In the front of a rack socket strip, two places 11 mm long stay without a function and must be closed. The filler slides along a channel from its end. The channel's lips are 1.2 mm thick with a 39.2 mm opening; behind them it is 41.8 mm high. Ledges start 21.1 mm behind the front, each with a rib from 19.3 mm deep; the ribs' outer faces are 37.4 mm apart. Wires and terminals lie behind, so the middle must stay free. A sideways load on plugs nearby tries to spread the channel's walls, and the filler should help to hold them. Dry room, flame-retardant material, 40,000 a year.

A U-shaped moulding in PC-ABS V0 closes the gap and leaves its middle open for the wires.

The face is 2 mm thick and 38.8 mm high, so it has 0.2 mm of play at each lip. From 1.4 mm deep the piece widens to 41.0 mm, and 0.9 mm of shoulder a side keeps it from coming out forwards. Two skirts, 1.9 mm thick at the gussets and 1.4 mm at their tips, run back to 20.9 mm, just short of the ledges. They lie outside the ribs with 0.2 mm of play, so walls that spread pull on the skirts. Gussets of 1.5 mm stiffen the corners where that pull turns into the face.

The length is 10.9 mm, which leaves a 0.1 mm seam. Draft of 0.5° lets it leave a plain two-part mould, and a 0.3 mm chamfer softens the seam's edges.

The part in CadQuery (millimetres):

```python
"""Wide blank. It lies on its face: x runs along the channel, z is the depth from the front."""

import cadquery as cq

SIZE = 44.4
BODY_WALL = 1.3
LIP_W, LIP_T = 2.6, 1.2
PORT_DEPTH = 24
PORT_W = 5.8
LEDGE = PORT_DEPTH - PORT_W / 2
INSIDE = SIZE - 2 * BODY_WALL
DRAFT = 0.5
WALL = 1.6
PLATE = 2
PLAY = 0.2
SEAM = 0.1
FACE_H, MODULE_H = SIZE - 2 * (LIP_W + PLAY), INSIDE - 4 * PLAY  # lips and the ledges' ribs guide; the sides have room for a gate's scar
SHOULDER, SKIRT = LIP_T + PLAY, LEDGE - PLAY
CHANNEL = MODULE_H - 2 * WALL
GUSSET = 1.5
GUSSET_AT = 17.1
WIDE_BLANK = 11
ON_FLOOR = (True, True, False)


def channel_section():
    """The room behind the face, with drafted sides and gussets in its corners."""
    half = [(GUSSET_AT, PLATE), (GUSSET_AT + GUSSET, PLATE + GUSSET), (CHANNEL / 2, SKIRT)]
    return cq.Workplane("YZ").polyline(half + [(-y, z) for y, z in reversed(half)]).close()


length = WIDE_BLANK
depth = SKIRT

skirt = (
    cq.Workplane("XY", origin=(0, 0, SHOULDER))
    .rect(length - SEAM, MODULE_H)
    .extrude(depth - SHOULDER, taper=DRAFT)
)

shell = (
    cq.Workplane("XY")
    .box(length - SEAM, FACE_H, SHOULDER, centered=ON_FLOOR)
    .edges("|Y and <Z")
    .chamfer(0.3)
    .union(skirt)
    .cut(channel_section().extrude(length, both=True))
)

result = shell
```
